- Pushes grass and shoes away from the side of a mower's caster roller, ahead of it and behind.
- Datum: the roller's axle, on the outer face of the fork's leg, 42 mm from the roller's middle.
- Roller: 55 mm radius, 27 mm half width.
- Leg: an M5 thread in the axle's end, and an M3 thread 18 mm from it, toward the swivel.
- The swivel's upright axis passes 34 mm from the axle, midway between the legs. Nothing may reach beyond 97 mm from it as the caster turns.
- Stalks push the ends sideways with about 10 N.
- Wet grass and grit all season.
- One on each leg: 8,000 a year.

This is a strip that gets rubbed, wetted and sometimes bent, so I want it cheap and bare: 2 mm stainless 304, laser-cut and bent twice, with no coating to lose.

The strip is 12 mm wide and widens to a 32 mm eye round the axle. The long end runs straight for 82 mm, past the roller, then turns in by 45 degrees. The other end has less room to swing: it is straight for 40 mm and turns in by 40 degrees. Its corner passes about 95 mm from the swivel, inside the 97 allowed, and its tip stays 3.6 mm from the roller's side.

The M3 hole is the weak section, 8.8 × 2 mm net. With 10 N at the long tip, 80 mm away, it sees about 136 MPa, which 304 bears. There is no matching hole on the other side of the eye. It would have no thread behind it, and it would let the strip be screwed on end for end: the long tip would then sweep 136 mm from the swivel, against the 97 allowed, and could jam the caster. With one M3 hole, the strip can't be screwed on that way. Turned over, with its ends pointing out, it still fits and its short tip would sweep about 105 mm, so the assembly drawing must show both ends turned in toward the roller.

CAD program (FreeCAD, mm):

```python
"""Caster scraper. A strip along x with an eye on the axle; z = 0 lies on the fork, and both ends turn in toward the roller."""

import math
import FreeCAD as App
import Part
from FreeCAD import Vector

SCRAPER, SCRAPER_WIDTH, SCRAPER_EYE, SCRAPER_PIN, SCRAPER_BEND = 2, 12, 32, 18, 2
SCRAPER_ENDS = [(-1, 40, 40, 17), (1, 82, 45, 20)]  # way, straight length, bend angle, tip length
AXLE_HOLE = 5.3

SCRAPER_HOLES = [(AXLE_HOLE, 0, 0), (3.2, SCRAPER_PIN, 0)]  # one M3 hole, so that the strip can't be screwed on end for end


def edge(r):
    """One side of the bent strip, from the left tip to the right, with bends of radius r."""
    bent = []
    for way, length, angle, tip in SCRAPER_ENDS:
        a = math.radians(angle)
        center = Vector(way * length, -SCRAPER_WIDTH / 2, -SCRAPER_BEND)
        start, middle, end = [center + Vector(way * r * math.sin(t), 0, r * math.cos(t)) for t in (0, a / 2, a)]
        bent.append((start, middle, end, end + Vector(way * tip * math.cos(a), 0, -tip * math.sin(a))))
    left, right = bent
    return [
        Part.LineSegment(left[3], left[2]),
        Part.Arc(left[2], left[1], left[0]),
        Part.LineSegment(left[0], right[0]),
        Part.Arc(right[0], right[1], right[2]),
        Part.LineSegment(right[2], right[3]),
    ]


lower = edge(SCRAPER_BEND)
upper = edge(SCRAPER_BEND + SCRAPER)
tips = [
    Part.LineSegment(lower[0].StartPoint, upper[0].StartPoint),
    Part.LineSegment(lower[-1].EndPoint, upper[-1].EndPoint),
]
profile = Part.Wire(Part.sortEdges([curve.toShape() for curve in lower + upper + tips])[0])
scraper = Part.Face(profile).extrude(Vector(0, SCRAPER_WIDTH, 0))

scraper = scraper.fuse(Part.makeCylinder(SCRAPER_EYE / 2, SCRAPER)).removeSplitter()
for d, x, y in SCRAPER_HOLES:
    scraper = scraper.cut(Part.makeCylinder(d / 2, SCRAPER + 2, Vector(x, y, -1)))

result = scraper
Part.show(result)
```
